Two upright side frames, joined by rungs, make the arm that carries a camera boom ahead of a rover. This is one side. x is measured from the rover's middle, negative forward; z from the ground.

1. Root plate: its face is at x = −313 and it spans z = 645 to 972.
2. Nose plate: its face is at x = −1,660 and it spans z = 838 to 1,215.
3. Fourteen aluminium tube rungs, 20 mm in diameter, cross between the sides in seven pairs. The first pair lies at x = −1,498, z = 1,057 and 939. Each later pair lies 193 mm further back, the upper rung 18 mm lower and the lower one 44 mm lower.
4. About 18 kg hangs at the nose; over bumps that is 530 N on the two sides together.
5. Four are needed a year, and weight at this overhang should be low.

The rung positions already describe a triangle that deepens toward the root, as the bending moment does. I cut each side in one piece from 12 mm 6061 plate by laser, so its own corners need no welds.

Each rail is about 50 mm deep, centred on its row of rungs, and the middle is left open. The side is 146 mm high at the nose and 324 mm at the root, inside both end plates.

Without diagonals the rails bend. One side takes 265 N, shared by two rails over half the window's length. At a rung hole the modulus is 4,660 mm³, so the bending stress is 132 × 620 / 4,660 = 18 MPa, low enough for welded 6061.

The rung holes are 20.4 mm, so the tubes pass through for welding. The window has a round nose and 20 mm corners at the root.

The model, in CadQuery:

```python
"""Arm side, drawn flat: X is the brief's x, Y is its z (height above the ground), and the plate's thickness is centred on Z = 0."""

from math import asin, atan2, cos, dist, pi, sin
import cadquery as cq

FRAME_T = 10
BULKHEAD_X = 298
SPINE_END = BULKHEAD_X + FRAME_T / 2
TUBE_PLAY = 0.4
ARM_T = 12
ARM_BAR = 25
ROOT_X = -SPINE_END - FRAME_T
NOSE_X = -1660
RUNG_D = 20
RUNG_X = -1498
RUNG_PITCH = 193
RUNGS = 7
UPPER_Z, UPPER_FALL, LOWER_Z, LOWER_FALL = 1057, 18, 939, 44


def belted(circles):
    """The outline of a belt round circles (x, y, radius), taken anticlockwise."""
    ways = [atan2(b[1] - a[1], b[0] - a[0]) + asin((a[2] - b[2]) / dist(a[:2], b[:2])) for a, b in zip(circles, circles[1:] + circles[:1])]
    outline = cq.Workplane("XY")
    for i, ((x, y, r), start, end) in enumerate(zip(circles, ways[-1:] + ways[:-1], ways)):
        sweep = (end - start) % (2 * pi)
        first, middle, last = [(x + r * sin(start + k * sweep), y - r * cos(start + k * sweep)) for k in (0, 0.5, 1)]
        outline = outline.lineTo(*first) if i else outline.moveTo(*first)
        outline = outline.threePointArc(middle, last)
    return outline.close()


def upper_z(x):
    return UPPER_Z - (x - RUNG_X) * UPPER_FALL / RUNG_PITCH


def lower_z(x):
    return LOWER_Z - (x - RUNG_X) * LOWER_FALL / RUNG_PITCH


STATIONS = [RUNG_X + k * RUNG_PITCH for k in range(RUNGS)]
ARM_RUNGS = [(x, z(x)) for z in (upper_z, lower_z) for x in STATIONS]

eye, heel = -1590, -372
plate = (
    cq.Workplane("XY")
    .polyline([
        (NOSE_X, lower_z(NOSE_X) - ARM_BAR),
        (STATIONS[-1], lower_z(STATIONS[-1]) - ARM_BAR - 3),
        (ROOT_X, lower_z(STATIONS[-1]) - ARM_BAR - 3),
        (ROOT_X, upper_z(ROOT_X) + ARM_BAR),
        (NOSE_X, upper_z(NOSE_X) + ARM_BAR),
    ])
    .close()
    .extrude(ARM_T / 2, both=True)
)
window = belted([
    (eye, (upper_z(eye) + lower_z(eye)) / 2, (upper_z(eye) - lower_z(eye)) / 2 - ARM_BAR),
    (heel - 20, lower_z(heel - 20) + ARM_BAR + 20, 20),
    (heel - 20, upper_z(heel - 20) - ARM_BAR - 20, 20),
]).extrude(ARM_T / 2, both=True)
rungs = (
    cq.Workplane("XY")
    .pushPoints(ARM_RUNGS)
    .circle((RUNG_D + TUBE_PLAY) / 2)
    .extrude(ARM_T / 2, both=True)
)

result = plate.cut(window).cut(rungs)
```
